On a ball screw's journal, a lock nut has to clamp the inner rings of two angular contact bearings, but the thread stops short of them. Design the piece that goes between.

Measure from the outer face of the bearings, away from the screw. The journal is 12 mm in diameter. Its M12 x 1 thread runs from 6 to 20 mm out. The nut is 22 mm across and 8 long, and a coupling begins at 21 mm. The bearings are 7001, 12 x 28 x 8 mm. The inner ring is 17 mm outside. The outer ring, which stands still, is drawn from 17.1 mm only because the balls are left out: they run on a circle of about (12 + 28)/2 = 20 mm, and the real ring begins outside that. A 3 mm cap with a 24 mm hole covers the outer ring.

The screw turns at up to 1800 rpm and pushes with up to 1070 N either way. Two per machine, so 240 a year.

The nut must tighten before it runs out of thread, and it must stay wholly on the thread. That puts the length between 6 and 12 mm. I choose 8: the nut stops 2 mm before it runs out of thread and leaves 5 mm to the coupling.

The outside is 17 mm, the same as the inner ring, so the spacer bears on its full face and never touches the outer ring. It passes the cap's hole with 3.5 mm all round. The bore is 12.1 mm, to slide over the journal. That play lets the spacer shift by 0.05 mm, which leaves at least 20/2 - 17/2 - 0.05 = 1.45 mm to the real outer ring.

The ring's area is π/4 x (17² - 12.1²) = 112 mm², so 1070 N gives about 10 MPa. C45 leaves plenty for the nut's own clamping force. The spacer is turned from bar and its second face cut parallel to the first, because a wedge-shaped spacer would bend the journal and make the screw run out.

The part in CadQuery (millimetres):

```python
"""Bearing spacer."""

import cadquery as cq

SPACER_L = 8


SPACER_D = (12.1, 17)

inner, outer = SPACER_D[0] / 2, SPACER_D[1] / 2
result = cq.Workplane("XY").circle(outer).circle(inner).extrude(SPACER_L)
```
